A sloping window in the robot's turret gives access to the harness. It needs a removable cover that keeps out paper dust and cleaning spray.

Datum is the middle of the window, x up the slope. The window reaches 31 mm each way, with its lower corners cut back. A foam strip lies in a rebate 3.5 mm wide round it and stands 0.5 mm proud before it is squeezed. Beyond that the seat is flat metal, out to 43 mm from the middle, again with the lower corners cut back.

M3 threads are at x −36, y ±23; x 0, y ±37.5; and x 35, y ±35. Two round buffers, 12 mm across, stand on the same face at x 42, y ±49.5. The upper arm comes down onto them, so stay within 10 mm of the face. The cover carries no load. Yearly need: 800.

The seat is flat and the cover carries nothing but the foam's push, so a laser-cut plate of 5052 aluminium is enough, tumbled and painted.

It is 3 mm thick. The widest gap between screws is 70 mm, at the upper end, and there the plate has to press the foam down by itself. With low button heads on top, the whole stands under 5 mm high and leaves the arm its room.

The outline reaches 42 mm from the middle, 11 mm beyond the window. That covers the rebate and leaves metal under the plate at every screw, so the screws pull it down onto the seat and the rebate alone sets the squeeze. The lower corners follow the window's. The upper ones are rounded to 10 mm and clear the buffers by about 4 mm.

The part in OpenSCAD (millimetres):

```openscad
// Turret cover.

$fn = 96;

CLEAR_M3 = 3.4;
eps = 0.1;

// Each point and its mirror image across the first axis.
function pairs(points) = [for (p = points, s = [1, -1]) [p[0], s * p[1]]];

// The circles [x, y, r] that the outline is laid round.
SLANT_COVER = [[-30, -20, 12], [-12, -30, 12], [32, -32, 10], [32, 32, 10], [-12, 30, 12], [-30, 20, 12]];
SLANT_SCREWS = pairs([[-36, 23], [0, 37.5], [35, 35]]);
SLANT_THICK = 3;

module outline(circles) {
    hull()
        for (c = circles)
            translate([c[0], c[1]])
                circle(r = c[2]);
}

module holes(points, d, thickness) {
    for (p = points)
        translate([p[0], p[1], -eps])
            cylinder(d = d, h = thickness + 2 * eps);
}

difference() {
    linear_extrude(height = SLANT_THICK)
        outline(SLANT_COVER);
    holes(SLANT_SCREWS, CLEAR_M3, SLANT_THICK);
}
```
